Two roller chains run along the side walls of a scraper conveyor, and something has to stop them wandering outward. We want short guides at five stations, for both runs and both sides: 20 per machine, 4000 a year.

From the wall's inner face, in mm: the chain pins end at 9, and the rollers' middle is at 25. Pins are 6 thick and 40 apart. Rollers are 16 wide and run on a strip 12 wide under their middle. The sprockets' teeth, 12 thick, enter the same 16 between the link plates.

The tightest place is between two rails 27 apart, where the pins' centres run 12.5 above the lower rail and can rise by 2. On the other run they can rise by 6. The belt moves at 48 mm/s and reverses to clear jams, in emulsion with fine steel chips.

Left alone, a chain could shift 9 before its pins met the wall. Only 5 of the 12 mm strip would then lie under the rollers. The shoe stands 8 off the wall and leaves the pins 1. That is also less than the 2 the sprocket teeth have on each side, so links arrive in line with them.

It is a piece of S355 flat bar, 10 x 8, welded to the wall and left bare because pins rub on it. The shoe wears in place of the casing.

Both ends are sawn at 30°, so pins are led in whichever way the belt runs. Two cuts finish the part. The face is 76 long, so at a pitch of 40 there is always at least one pin on it, and mostly two.

A height of 10 covers a 6 mm pin through its 2 of lift, and still catches one that has risen by 6. Between the rails it leaves more than 8 above and below for welding.

CAD program (CadQuery, mm):

```python
"""Guide shoe. Welded to the wall, 1 off the ends of the chain's pins: it keeps the rollers on their rails and leads the links onto the teeth."""

import math
import cadquery as cq

SHOE_L, SHOE_H, SHOE_T, SHOE_RAMP = 90, 10, 8, 30  # side guides
SIDES = (1, -1)  # near, far

back, face = ((SHOE_L + side * SHOE_T / math.tan(math.radians(SHOE_RAMP))) / 2 for side in SIDES)
shoe = (
    cq.Workplane("XY")
    .polyline([(0, -back), (0, back), (-SHOE_T, face), (-SHOE_T, -face)])
    .close()
    .extrude(SHOE_H / 2, both=True)
)

result = shoe
```
